Eight coils are wound directly on the poles of a small stepper's stator. One of these parts at each end of the stack keeps the wire off the steel.

- Stack: 30 mm long, eight poles 4 mm wide. The slots run from 14.3 to 18.7 mm from the axis, measured square to the poles, and open inward through 1.4 mm mouths.
- Wire: 0.4 mm enamelled copper, 33 turns a pole, building up to 2.8 mm. A needle lays it through the slot mouths.
- End caps: the pocket over the coils is 6.3 mm deep and eight-sided; measured square to the poles, its sides lie 19.3 mm from the axis along the stack's four flat sides and 19 mm toward its corners. A hub of 27.3 mm fills its middle.
- At one end a 1 mm circuit board must rest above the coils and be located, in a pocket 7.7 mm deep.
- The same part serves both ends.
- 24 V winding, warm in use.
- 4,000 a year for this motor, and more for the rest of its range.

Thin liners for eight slots, joined by one plate, are a job for moulding, and PA6 flows into 0.9 mm walls, which the draft thins to 0.65 mm at the sleeves' ends, and insulates well. The mould parts under the plate: the slot sleeves stand in one half, the end walls in the other, with half a degree of draft on each.

The sleeves are 14.5 mm long. Two formers then leave a 1 mm gap in the middle of the 30 mm stack, so both plates always seat on the steel. Sleeves stand 0.04 mm off the slot's sides and stay open at the mouth for the needle.

On the stack's end lies a 0.8 mm plate. Walls inside and outside each coil rise to 5.2 mm, well above wire that ends at 3.6 mm, and keep the turns from sliding off. 

Four pegs, 1.2 mm across and 0.7 mm high, stand on the walls; two of them locate the circuit board. The total of 5.9 mm still clears the shallower cap.

CAD program (CadQuery, mm):

```python
"""Coil former. Its plate lies on the stack at z = 0."""

import math
import cadquery as cq

POLES = 8
POLE_W, SHOE_BACK, YOKE, SLOT_MOUTH = 4, 14.3, 18.7, 1.4  # shoe and yoke from the axis
SLOT_CORNER = 0.3
FORMER_WALL, FORMER_PLAY, FORMER_PLATE, FORMER_H, SLEEVE_L = 0.9, 0.04, 0.8, 5.2, 14.5
FORMER_DRAFT, FORMER_CORNER, FORMER_LIP, FORMER_R = 0.5, 18.8, 5.2, 0.25
PEG_D, PEG_H, PEG_CIRCLE = 1.2, 0.7, 38.8


def polar(radius, angle):
    return radius * math.cos(math.radians(angle)), radius * math.sin(math.radians(angle))


def turned_by(point, angle):
    c, s = polar(1, angle)
    return point[0] * c - point[1] * s, point[0] * s + point[1] * c


def on_circle(diameter, count, start=0):
    return [polar(diameter / 2, start + 360 * k / count) for k in range(count)]


def slot_points(inset=0):
    """Corners of the winding slot that lies about +x, between two poles."""
    half = 180 / POLES
    side, shoe, yoke = POLE_W / 2 + inset, SHOE_BACK + inset, YOKE - inset
    lower = [turned_by(p, -half) for p in ((shoe, side), (yoke, side))]
    ridge = 1 / math.cos(math.radians(half))
    return [(shoe * ridge, 0), *lower, (yoke * ridge, 0), *[(x, -y) for x, y in reversed(lower)]]


PEGS = on_circle(PEG_CIRCLE, POLES, 180 / POLES)


def slot_sketch(inset, radius):
    """The winding slot with its four outer corners rounded."""
    points = slot_points(inset)
    ridges = cq.selectors.BoxSelector((0, -SLOT_MOUTH, -1), (2 * YOKE, SLOT_MOUTH, 1))
    return cq.Sketch().polygon([*points, points[0]]).vertices(-ridges).fillet(radius).reset()


def spread(height):
    """How far a drafted wall leans over a height."""
    return abs(height) * math.tan(math.radians(FORMER_DRAFT))


def former_opening(end):
    """The room for the wire in one lined slot, with the gap that the winding needle passes.

    It widens from z = 0 to z = end.
    """
    wider = spread(end)
    profile = (
        slot_sketch(FORMER_PLAY + FORMER_WALL - wider, FORMER_R + wider)
        .push([(FORMER_CORNER + wider + 1, 0)])
        .rect(2, 2 * POLE_W, mode="s")
        .reset()
    )
    room = cq.Workplane("XY").placeSketch(profile).extrude(-end, taper=FORMER_DRAFT)
    lip = [turned_by((u, FORMER_LIP - wider), -180 / POLES) for u in (SHOE_BACK - 1, SHOE_BACK + 2)]
    gap = (
        cq.Workplane("XY")
        .polyline([*lip, *[(x, -y) for x, y in reversed(lip)]])
        .close()
        .extrude(-end, taper=FORMER_DRAFT)
    )
    return room.union(gap).translate((0, 0, end))


def pole_polygon(flat):
    """Corners of the polygon with a flat at each pole, at this distance from the axis."""
    half = 180 / POLES
    return on_circle(2 * flat / math.cos(math.radians(half)), POLES, half)


def turned(body, angle):
    return body.rotate((0, 0, 0), (0, 0, 1), angle)


lined = FORMER_PLAY + FORMER_WALL
sleeve = (
    cq.Workplane("XY")
    .placeSketch(slot_sketch(FORMER_PLAY, 2 * SLOT_CORNER))
    .extrude(-SLEEVE_L, taper=FORMER_DRAFT)
    .cut(former_opening(-SLEEVE_L))
)

# of each coil
bed_l, bed_w = YOKE - SHOE_BACK - 2 * lined, POLE_W + 2 * lined + 1
bed = (
    cq.Workplane("XY", origin=((SHOE_BACK + YOKE) / 2, 0, FORMER_PLATE))
    .rect(bed_l, bed_w)
    .workplane(offset=FORMER_H)
    .rect(bed_l + 2 * spread(FORMER_H), bed_w + 2 * spread(FORMER_H))
    .loft(combine=True)
    .faces("<Z")
    .edges("<X or >X")
    .fillet(FORMER_R)
)

bore = (
    cq.Workplane("XY")
    .polyline(pole_polygon(SHOE_BACK + FORMER_PLAY + spread(FORMER_H)))
    .close()
    .extrude(-FORMER_H, taper=FORMER_DRAFT)
    .translate((0, 0, FORMER_H))
)
former = (
    cq.Workplane("XY")
    .polyline(pole_polygon(YOKE - FORMER_PLAY))
    .close()
    .extrude(FORMER_H, taper=FORMER_DRAFT)
    .cut(bore)
)

opening = former_opening(FORMER_H)
for k in range(POLES):
    former = former.cut(turned(opening, 360 * (k + 0.5) / POLES))
for k in range(POLES):
    former = former.cut(turned(bed, 360 * k / POLES))
for k in range(POLES):
    former = former.union(turned(sleeve, 360 * (k + 0.5) / POLES))
for x, y in PEGS[1:3] + PEGS[5:7]:
    peg = cq.Solid.makeCone(PEG_D / 2, PEG_D / 2 - 0.05, PEG_H, cq.Vector(x, y, FORMER_H))
    former = former.union(cq.Workplane(obj=peg))

result = former
```
